A generator's control boards sit on an upright steel plate and need an enclosure round them, with a hinged panel in front. Datum: a point on the plate; x to the right, z up.

- The plate runs to x = ±375, z = -313 and +196 mm.
- Boards and terminals fill x = -220 to 215, z = -134 to 80. With plugs and wires they stand 46 mm off the plate behind the display, elsewhere up to 71 mm.
- The panel is 520 x 360 mm and 2 mm thick. Its display reaches 45 mm inward, and its knobs 27 mm outward. A door latch passes 155 mm from the plate.
- The panel's hinge is screwed to the left side, 20 mm behind the front, at z = ±130. Its lock, 28 mm across inside, turns at x = 212, and its tongue reaches x = 250.
- Cables enter from below, 55 mm off the plate: M40 gland at x = -120, M20 at x = 140. A 12 mm grommet sits at x = 60, 14 mm off.
- Damp air, vibration; 400 a year.

Depth is squeezed from both sides. Boards and display need 46 + 45 = 91 mm. The door latch at 155 mm, less 27 mm of knobs and 2 mm of panel, allows 126 mm. I take 110 mm, which leaves room for loose wire inside and about 16 mm in front.

The box matches the panel, 520 x 360 mm. Its front keeps a rim 25 mm wide round an opening of 470 x 310 mm. The rim's edge lies at x = 235, so the lock, which ends at 226 mm, passes it and the tongue catches 15 mm behind it. The rim also backs the panel's edge all round.

It is folded from 2 mm DC01 and has no back, since the plate closes it. A 28 mm brim on each side is spot-welded to the plate, which leaves no screws to shake loose. The floor has holes of 40.4, 20.4 and 12 mm, so water can't run in along a cable from above. Two 5.1 mm pilots in the left side take the hinge screws.

If the walls were no longer than their front bends, the four corners would stand open: top and floor would miss the sides by 2.8 mm, from the front bends back to the plate. Water could drip in at the top, and the floor with its cables would hang on the front rim alone. So behind the front bends the sides run on by 2 mm at each end, and top and floor by 4 mm, which laps them over the sides' ends. The corners are seam-welded. The weld also fills the 2 mm hole that the bends leave at each front corner, and is ground flush there, since the panel lies only 0.3 mm in front. Powder coat follows welding.

CAD program (OpenSCAD, mm):

```openscad
// Control box. It is spot-welded to the rear plate; boards and terminals are reached through its front.

$fn = 96;
eps = 0.01;

SIDES = [-1, 1];
SHEET = 2;
KNUCKLE_D = 7;
LEAD_HOLE = 12;
LID_LAP = 25;
CONTROL_W = 520;
CONTROL_H = 360;
CASE_D = 110;
PANEL_GAP = 0.3;
PANEL_HINGE_L = 300;
PANEL_LEAF_W = 36;
REMOTE_X = 140;
HARNESS_GLAND_X = -120;
EXCITER_HOLE_X = 60;
EXCITER_HOLE_Y = -14;
PILOT = 5.1;
BRIM = 28;

PANEL_HINGE = [-(CONTROL_W + KNUCKLE_D) / 2, -CASE_D - PANEL_GAP - SHEET - KNUCKLE_D / 2, 0];
HARNESS_GLAND = [HARNESS_GLAND_X, -CASE_D / 2, -CONTROL_H / 2];
REMOTE_GLAND = [REMOTE_X, -CASE_D / 2, -CONTROL_H / 2];
EXCITER_HOLE = [EXCITER_HOLE_X, EXCITER_HOLE_Y, -CONTROL_H / 2];

function arc(centre, r, start, end, steps = 24) =
    [for (i = [0 : steps])
        let (a = start + (end - start) * i / steps)
        centre + r * [cos(a), sin(a)]];

// The section of a folded sheet, open toward y = 0. Bends have an inside radius of t.
// Without its front, only the two walls behind the front bends are left.
module folded(half, depth, t, brim = 0, front = true) {
    front_bend = [half - 2 * t, 2 * t - depth];
    brim_bend = [half + t, -2 * t];
    edge = brim > 0
        ? concat(
            arc(brim_bend, t, 180, 90),
            [[half + brim, -t], [half + brim, 0]],
            arc(brim_bend, 2 * t, 90, 180))
        : [[half, 0], [half - t, 0]];

    for (m = [0, 1])
        mirror([m, 0])
            polygon(front
                ? concat(
                    [[0, -depth]],
                    arc(front_bend, 2 * t, 270, 360),
                    edge,
                    arc(front_bend, t, 360, 270),
                    [[0, t - depth]])
                : concat(
                    [[half, 2 * t - depth]],
                    edge,
                    [[half - t, 2 * t - depth]]));
}

// A box, open toward the wall, with a brim at each side.
module wall_case(width, height, depth) {
    linear_extrude(height - 4 * SHEET, center = true)
        folded(width / 2, depth, SHEET, BRIM);
    rotate([0, 90, 0])
        linear_extrude(width - 4 * SHEET, center = true)
            folded(height / 2, depth, SHEET);

    // Behind the front bends the walls run on; top and floor lap the sides' ends, and the corners are seam-welded.
    linear_extrude(height - 2 * SHEET, center = true)
        folded(width / 2, depth, SHEET, BRIM, front = false);
    rotate([0, 90, 0])
        linear_extrude(width, center = true)
            folded(height / 2, depth, SHEET, front = false);
}

module lid_outline(width, height, inset = 0, r = 5) {
    offset(r)
        square([width - 2 * (inset + r), height - 2 * (inset + r)], center = true);
}

// A hole that goes down from the origin.
module drill(d, depth) {
    translate([0, 0, -depth - eps])
        cylinder(d = d, h = depth + 2 * eps);
}

difference() {
    wall_case(CONTROL_W, CONTROL_H, CASE_D);

    translate([0, SHEET - CASE_D + eps, 0])
        rotate([90, 0, 0])
            linear_extrude(SHEET + 2 * eps)
                lid_outline(CONTROL_W, CONTROL_H, LID_LAP);

    // panel hinge screws
    for (s = SIDES)
        translate(PANEL_HINGE + [KNUCKLE_D / 2 - SHEET, PANEL_LEAF_W - 10, s * (PANEL_HINGE_L / 2 - 20)])
            rotate([0, -90, 0])
                drill(PILOT, 2 * SHEET);

    translate(HARNESS_GLAND) rotate([180, 0, 0]) drill(40.4, SHEET);  // gland hole M40
    translate(REMOTE_GLAND) rotate([180, 0, 0]) drill(20.4, SHEET);  // gland hole M20
    translate(EXCITER_HOLE) rotate([180, 0, 0]) drill(LEAD_HOLE, SHEET);
}
```
